In a batter pump, a steel rod pushes a rubber plunger down. This part joins the two, and must let the plunger be pulled off by hand for washing.

Datum: the centre of the plunger's flat top, 26 mm across.
- A plastic pin stands up from the centre. Its shank is 4.9 mm thick and 10 mm long. Above that, a split tip with barbs 5.9 mm across should snap over the part and hold it.
- The rod is 5 mm 304 stainless, upright, 7.5 mm off centre. Its end is 6 mm up, and it is fixed for good.
- The rod brings up to 105 N down, and bends its joint with 0.8 Nm because of the offset.
- It lies in batter and acidic sauce. 3,000 a year.

The rod is 304, so the boss is too, and the joint can be a plain TIG weld. It is turned from bar to 26 mm, the size of the plunger's top, so nearly the whole rubber face shares the 105 N. The pin's barbs catch 10 mm up, which sets the thickness.

The centre hole is 5.1 mm. The shank passes freely, while the 5.9 mm barbs have to close to go through and then catch by 0.4 mm on each side.

The rod stands in a 5.1 mm socket, 4 mm deep, drilled in a jig. The socket holds it upright for welding and takes part of the bending. Between socket and centre hole there is 2.4 mm of metal, and about as much to the outer chamfer, which leaves land for a 1 mm weld fillet. Outer edges have 0.5 mm chamfers, so they don't cut the rubber.

The model, in CadQuery:

```python
"""Boss."""

import cadquery as cq

ROD_OFFSET = 7.5
ROD_HOLE = 5.1
EDGE_BREAK = 0.5
BOSS_D, BOSS_L, BOSS_HOLE, SOCKET, SOCKET_POINT = 26, 10, 5.1, 4, 1.5

socket = (
    cq.Workplane("XZ", origin=(-ROD_OFFSET, 0, BOSS_L - SOCKET))
    .polyline([(0, -SOCKET_POINT), (ROD_HOLE / 2, 0), (ROD_HOLE / 2, SOCKET), (0, SOCKET)])
    .close()
    .revolve(360, (0, 0, 0), (0, 1, 0))
)

boss = (
    cq.Workplane("XY")
    .circle(BOSS_D / 2)
    .extrude(BOSS_L)
    .edges("%CIRCLE")
    .chamfer(EDGE_BREAK)
    .faces(">Z")
    .workplane(origin=(0, 0, BOSS_L))
    .hole(BOSS_HOLE)
    .cut(socket)
)

result = boss
```
